The rear arm of a delivery aircraft is held by a clamp block on each side, and this plate ties the underside of one block to the end of a side frame. From the clamp's middle bolt, with x outboard and y forward, the three M4 clamp bolts stand at y = 0 and ±20.5. The block covers x = -5 to 5 and y = -26 to 26. The frame begins at y = 18; its flange lies from x = 6 to 28, and takes 4 mm rivets at x = 20, y = 28 and 66. A cross wall that ends at x = -1 passes through the plate's level at y = 59 to 60.5. A matching plate above reaches inboard to x = -52 for other equipment. Each side carries up to 190 N of lift; 200 plates are needed a year, for left and right.

Every neighbour lies in one plane, so a flat laser-cut plate does the job. It has no bends, and turned over it serves the other side.

I take 1.5 mm 5052-H32. The clamp stands right beside the frame, so the lift crosses from one to the other over a very short span and the plate hardly bends.

The clamp bolts come from above and nobody can hold a nut below, so their three holes are 5.4 mm, for pressed-in M4 nuts. The frame joint is never opened, so it has two 4.1 mm rivet holes.

Forward of the clamp, the inner edge steps outboard and passes the cross wall with more than 4 mm to spare. The inboard end has the outline of the plate above, so both are cut to one contour; a window of 26 x 24 mm lightens it.

CAD program (OpenSCAD, mm):

```openscad
// Lower gusset, as it lies on the right side. The origin is on the aircraft's middle plane: the clamp's middle bolt stands at x = 164, y = 0.

$fn = 96;

SIDES = [-1, 1];
SPAR_CLAMP_X = 164;
CLAMP_BOLTS = 41;
RIVET_HOLE = 4.1;
CLINCH_M4 = 5.4;
DECK_T = 1.5;
FRAME_BOLT_X = 184;
REAR_BOLTS_Y = [28, 66];
GUSSET = [[112, -28, 6], [172, -28, 6], [192, 18, 10], [192, 75, 5], [172, 75, 5], [166, 52, 10], [112, 28, 6]];
SPAR_BOLT_SEATS = [for (y = [each SIDES, 0]) [SPAR_CLAMP_X, y * CLAMP_BOLTS / 2]];

function xy(p) = [p[0], p[1]];
function unit(v) = v / norm(v);

// The arc of radius r that rounds corner p between its neighbours a and b.
function corner(a, p, b, r) =
    let (
        d = unit(p - a),
        e = unit(b - p),
        turn = atan2(cross(d, e), d * e),
        side = sign(turn),
        centre = p - d * r * tan(abs(turn) / 2) + side * r * [-d[1], d[0]],
        start = atan2(d[1], d[0]) - side * 90,
        steps = ceil($fn * abs(turn) / 360)
    )
    [for (i = [0 : steps]) centre + r * [cos(start + turn * i / steps), sin(start + turn * i / steps)]];

// A polygon of (x, y, corner radius) points.
module rounded(points) {
    n = len(points);
    polygon([
        for (i = [0 : n - 1])
            each corner(xy(points[(i + n - 1) % n]), xy(points[i]), xy(points[(i + 1) % n]), points[i][2])
    ]);
}

// A flat piece on z = 0. holes: (diameter, places); windows: (x, y, width, height, corner radius).
module plate(t, holes = [], windows = []) {
    linear_extrude(t)
        difference() {
            children();
            for (hole = holes, place = hole[1])
                translate(place)
                    circle(d = hole[0]);
            for (w = windows)
                translate([w[0], w[1]])
                    offset(r = w[4])
                        square([w[2] - 2 * w[4], w[3] - 2 * w[4]], center = true);
        }
}

clamp_hole = CLINCH_M4;
frame_hole = RIVET_HOLE;

holes = [
    [clamp_hole, SPAR_BOLT_SEATS],
    [frame_hole, [for (y = REAR_BOLTS_Y) [FRAME_BOLT_X, y]]]
];

plate(DECK_T, holes, [[137, 0, 26, 24, 8]])
    rounded(GUSSET);
```
